At the top of a robot's mast, a camera shelf tilts by hand between level and 45° forward, and this part carries its hinge and both stops. The mast is a 22 mm square tube with a cross hole for an M4 bolt 11 mm below its end. From the centre of that end, the hinge axis runs crosswise 19 mm behind and 24.2 above. The shelf's fork, 20.2 mm wide inside, is drawn onto the part by an M4 bolt to give 0.4 to 0.8 Nm of friction. The shelf's underside passes 9 mm from the axis; when level, the fork's bar has its underside 2 mm below the axis, from 11 to 24 mm behind it. A monitor's back is 19 mm ahead of the mast's centre. A hand may press 50 N on the shelf, 38 mm behind the axis. The camera must not wobble; ten a year.

Wobble is the first worry, since a printed socket never fits a tube exactly. Slits free the two side walls of the 22 mm deep socket as jaws, and the cross bolt draws them onto the mast. Four small ribs take up the play fore and aft.

Above sits a knuckle 20 mm wide with an 8 mm radius, which the fork grips. In front of it a 45° slope stops the leaning shelf. Behind it a ledge reaches 15 mm from the axis and meets the fork's bar at level. There 50 N on the shelf becomes 50 × 38/13 = 146 N, so the ledge is backed by a wedge down to the socket.

The part is PETG, printed standing with the socket down. The rear overhangs rise at 45° and need no support. Outside, the socket is 28 mm square, which leaves 5 mm to the monitor.

CAD program (build123d, mm):

```python
"""Mast cap. The shelf leans on the slope in front of the knuckle, and stands level when its fork meets the ledge behind."""

from math import radians, tan
from build123d import *

SIDES = (-1, 1)
CLEAR_M4 = 4.5
FIT = 0.2  # a side, round what sits in a routed or printed pocket
WIDE_LEAD_IN = 0.8
MDF_T = 12
UPRIGHT_Y = 105
MAST = 22
MAST_TOP = 890
MAST_FRONT = UPRIGHT_Y + MDF_T
MAST_Y = MAST_FRONT + MAST / 2
LEAN = 45
SHELF_AT = (130, 917)
SHELF_T = 5
PIVOT_AT, KNUCKLE_W, KNUCKLE_R, LEDGE_REACH = (10, -14), 20, 8, 15  # the pivot from the camera's foot, the level stop's end from the pivot
FORK_H = 11
FORK_R = -PIVOT_AT[1] - SHELF_T
MAST_CAP_Z, MAST_CAP_WALL, MAST_CAP_BOLT_Z, MAST_CAP_ROOF = 868, 3, 879, 14
MAST_CAP_W, MAST_CAP_BORE, JAW_SLIT, RIB_D, RIB_X = MAST + 2 * MAST_CAP_WALL, MAST - 0.04, 1.2, 2, 7  # its bolt draws two jaws onto the mast, and ribs take up the play fore and aft
RIGHT = (1, 0, 0)
REAR = (0, 1, 0)
ON_END = (Align.CENTER, Align.CENTER, Align.MIN)
CUT = Mode.SUBTRACT


def facing(point, way, x=None):
    """A place whose z points along way."""
    return Location(Plane(point, x_dir=x or (REAR if abs(way[0]) > 0.9 else RIGHT), z_dir=way))


def around(middle, size):
    return middle - size / 2, middle + size / 2


def block(x, y, z, mode=Mode.ADD):
    with Locations((min(x), min(y), min(z))):
        Box(abs(x[1] - x[0]), abs(y[1] - y[0]), abs(z[1] - z[0]), align=Align.MIN, mode=mode)


def rounds(points, d, z, mode=Mode.ADD):
    with Locations(*[(x, y, z[0]) for x, y in points]):
        Cylinder(d / 2, z[1] - z[0], align=ON_END, mode=mode)


def bore(point, way, d, depth, mode=CUT):
    with Locations(facing(point, way)):
        Cylinder(d / 2, depth, align=ON_END, mode=mode)


def prism(outline, plane, span, mode=Mode.ADD):
    with BuildSketch(plane.offset(span[0])) as section:
        Polygon(*outline, align=None)
    extrude(section.sketch, span[1] - span[0], dir=plane.z_dir, mode=mode)


def flared_mouth(w, h, z, way):
    """The lead-in of a rectangular socket that opens up (way 1) or down (-1) at z."""
    with BuildSketch(Plane.XY.offset(z - way * WIDE_LEAD_IN)) as throat:
        Rectangle(w, h)
    with BuildSketch(Plane.XY.offset(z)) as mouth:
        Rectangle(w + 2 * WIDE_LEAD_IN, h + 2 * WIDE_LEAD_IN)
    loft([throat.sketch.face(), mouth.sketch.face()], ruled=True, mode=CUT)


CAMERA = Pos(0, *SHELF_AT) * Rot(LEAN, 0, 0)
PIVOT = CAMERA * Pos(0, *PIVOT_AT)

slope, pivot = (place.position - Vector(0, MAST_Y, MAST_TOP) for place in (CAMERA * Pos(0, 0, -SHELF_T), PIVOT))
half, foot, room = MAST_CAP_W / 2, MAST_CAP_Z - MAST_TOP, MAST + 2 * FIT
rise, roof = tan(radians(LEAN)), MAST_CAP_ROOF
front, tail, ledge = pivot.Y - KNUCKLE_R, pivot.Y + LEDGE_REACH, pivot.Z + FORK_R - FORK_H
with BuildPart() as cap:
    with BuildSketch(Plane.YZ):
        Polygon((front, 0), (half, 0), (tail, tail - half), (tail, ledge), (pivot.Y, ledge), (front, pivot.Z), align=None)
        with Locations((pivot.Y, pivot.Z)):
            Circle(KNUCKLE_R)
    extrude(amount=KNUCKLE_W / 2, both=True)
    chamfer(cap.edges().filter_by(Plane.YZ), WIDE_LEAD_IN)
    bore((-KNUCKLE_W / 2, pivot.Y, pivot.Z), RIGHT, CLEAR_M4, KNUCKLE_W)
    prism([(-half, foot), (half, foot), (half, 0), (half + roof, roof), (slope.Y - (slope.Z - roof) / rise, roof), (-half, slope.Z - (slope.Y + half) * rise)], Plane.YZ, around(0, MAST_CAP_W))
    block(around(0, MAST_CAP_BORE), around(0, room), (foot, 0), CUT)
    for s in SIDES:
        block(around(0, MAST_CAP_W), (s * (room / 2 - JAW_SLIT), s * room / 2), (foot, 0), CUT)
    rounds([(a * RIB_X, b * (MAST_CAP_BORE + RIB_D) / 2) for a in SIDES for b in SIDES], RIB_D, (foot, 0))
    flared_mouth(MAST_CAP_BORE, MAST_CAP_BORE, foot, -1)
    bore((-half, 0, MAST_CAP_BOLT_Z - MAST_TOP), RIGHT, CLEAR_M4, MAST_CAP_W)

result = cap.part
```
